A brake disc needs a fixed plate to be squeezed against, on the side away from the magnet. Datum is the face that the disc touches.

The disc is 45.6 mm across and turns with a hub whose corners reach 30 mm; the hub passes through this plate. Springs press the disc on with 71 N, and this face takes half of the 0.85 N m braking torque.

Three spacers, 4 mm across and 3.7 mm long, stand on the datum face on a 50.5 mm circle, 120° apart. M2 screws come through the plate and the spacers into the magnet body. Motor windings lie 4.1 mm behind the datum face, and steel must keep 2 mm from them, screw heads included. The wall around is 60 mm in bore. In front of a recess in that wall, a thermistor lead from the motor runs past the plate's rim, its insulation 28.8 mm from the axis. The brake works dry, indoors. Make 1,500 a year.

With 4.1 mm to the windings and 2 mm to keep free, the plate can be 2.1 mm thick at most. I make it 2 mm, and the screws must be countersunk, because any raised head would enter the free space.

The countersinks are 4.6 mm across, so they reach a radius of 27.55 mm. The plate's 57.2 mm diameter leaves 1.05 mm of rim beyond them and 1.4 mm to the wall. The thermistor lead is only 0.2 mm from the rim and may touch it, so the rim's edges, drawn sharp, must be broken by 0.2 mm. The 35 mm bore clears the hub's corners by 2.5 mm and leaves the disc a face 5.3 mm wide.

Mild steel S235 sheet is cut by laser and ground on both faces, so that the disc is gripped evenly. The holes are drilled and countersunk in a jig, as their places must match the spacers.

The part in build123d (millimetres):

```python
"""Pressure plate. z = 0 is the countersunk face, toward the motor; the disc touches the face at z = 2, the brief's datum."""

import math
from build123d import *

CLEARANCE = {2: 2.4, 2.5: 2.9, 3: 3.4}
SINK_D = 4.6  # takes an ISO 10642 M2 head
BRAKE_D = 56
BRAKE_PCD = 50.5
BRAKE_PLATE_T, PRESSURE_PLATE_BORE = 2, 35  # the plate's thickness and bore
SPRING_ANGLES = [60 * k for k in range(6)]
SPACER_ANGLES, MOUNT_ANGLES, POST_ANGLES = ([a + 120 * k for k in range(3)] for a in (30, 80, 100))


def polar(r, angle):
    return r * math.cos(math.radians(angle)), r * math.sin(math.radians(angle))


def circle_of(pcd, angles):
    return [polar(pcd / 2, a) for a in angles]


def under(z):
    """A face that looks down; x and y keep their sense through at()."""
    return Plane((0, 0, z), x_dir=(1, 0, 0), z_dir=(0, 0, -1))


def at(face, points):
    """Places on a face, each looking out of it."""
    return Locations(*[Plane((x, y, face.origin.Z), x_dir=(1, 0, 0), z_dir=face.z_dir).location for x, y in points])


def drill(d, depth):
    Cylinder(d / 2, depth, align=(Align.CENTER, Align.CENTER, Align.MAX), mode=Mode.SUBTRACT)


def countersink(d):
    Cone(0, d / 2, d / 2, align=(Align.CENTER, Align.CENTER, Align.MAX), mode=Mode.SUBTRACT)


SPRING_HOLES, SPACER_HOLES = (circle_of(BRAKE_PCD, a) for a in (SPRING_ANGLES, SPACER_ANGLES))


def pressure_plate_outline():
    with BuildSketch() as outline:
        Circle(BRAKE_D / 2 + 0.6)
        Circle(PRESSURE_PLATE_BORE / 2, mode=Mode.SUBTRACT)
    return outline.sketch


with BuildPart() as plate:
    extrude(pressure_plate_outline(), BRAKE_PLATE_T)
    with at(under(0), SPACER_HOLES):
        drill(CLEARANCE[2], BRAKE_PLATE_T)
        countersink(SINK_D)

result = plate.part
```
